- Guides the lower end of a sensing grip that surrounds a handlebar's leg; a load cell at the top measures the force along the leg.
- Datum: the leg's axis. The leg is 25.4 mm in diameter.
- Above: the grip's flange, 50 mm across, with three M3 threads on a 40 mm circle at 30, 150 and 270 degrees.
- Below: a fixed collar, 49 mm across, with three M3 threads on the same circle at 90, 210 and 330 degrees.
- The two faces are 1.3 mm apart. Washers, 7 mm across, go on both sides. Opposite each thread the other face has a 7 mm hole, which takes the screw's head.
- Motion: 0.3 mm along the leg, then a stop. Friction would falsify the reading.
- Side force: up to 100 N.
- 20 a year, indoors.

A sliding bush would stick and hide small hand forces. A thin flat ring, screwed in turn to grip and collar, bends along the leg without friction and stays stiff across it.

The ring is 32 mm inside, 3.3 mm clear of the leg, and 48 mm outside, with six 3.2 mm holes. Between two washers 13 mm of band are free to bend. At 0.3 mm thick, the full 0.3 mm of travel gives 3 x 190,000 x 0.3 x 0.3 / 13² = 300 MPa, which hard 301 strip bears over and over. Stiffness grows with the cube of the thickness, so 0.5 mm would push back 4.6 times as hard and take more of the force from the load cell.

Sideways, even one band alone would see only 100 / (8 x 0.3) = 42 MPa of pull and, as its middle lies 2.7 mm outside the line between its screws, 6 x 100 x 2.7 / (0.3 x 8²) = 84 MPa of bending: 126 MPa together, which the hard strip bears easily. It is laser-cut from hard strip and stays flat, with no forming or heat treatment.

CAD program (CadQuery, mm):

```python
"""Grip flexure."""

import cadquery as cq

FLEXURE = (32, 48, 0.3)
FLEXURE_PCD = 40

result = (
    cq.Workplane("XY")
    .circle(FLEXURE[1] / 2)
    .circle(FLEXURE[0] / 2)
    .extrude(FLEXURE[2])
    .faces(">Z")
    .workplane(origin=(0, 0, FLEXURE[2]))
    .polarArray(FLEXURE_PCD / 2, 30, 360, 6)  # into the grip, into the collar
    .hole(3.2)
)
```
